An 11.5 kg battery is held at each end by a steel strap 76 mm wide, and something soft must fill the 5 mm between strap and case, take up differences in length and stop rattling. Each strap needs it in two places: on its upright leg, parallel to the battery's end face and starting 6 mm above the battery's foot, and under its top lip, which has 26 mm of flat, rises 15° toward the battery and comes within 5 mm of the case's rounded 6 mm edge. The robot stops at up to 0.5 g; 120 pieces a year are wanted, the same for both places.

Closed-cell EPDM foam suits both places: it springs back, takes up no water and can be laser-cut from sheet without a tool. It is glued to the strap.

The pad is cut 7 mm thick for a 5 mm gap. The 2 mm of squeeze keeps it pressing when a battery comes out slightly short.

At 20 x 70 mm it fits the strap's width with 3 mm to spare each side, and fits the lip's 26 mm flat. A 0.5 g stop pushes with 11.5 x 4.9 = 56 N. Over 1,400 mm² that is 0.04 MPa, which firm foam can bear.

Under the sloping lip only a band about 13 mm wide touches the case's edge. That is enough to wedge the battery down. The corners have a 3 mm radius, so they don't start to peel.

CAD program (CadQuery, mm):

```python
"""Strap pad."""

import cadquery as cq

STRAP_PAD_FREE = 7
STRAP_PAD_SIZE = (20, 70)


def make_strap_pad():
    length, width = STRAP_PAD_SIZE
    return (
        cq.Workplane("XY")
        .box(length, width, STRAP_PAD_FREE, centered=(True, True, False))
        .edges("|Z")
        .fillet(3)
    )


result = make_strap_pad()
```
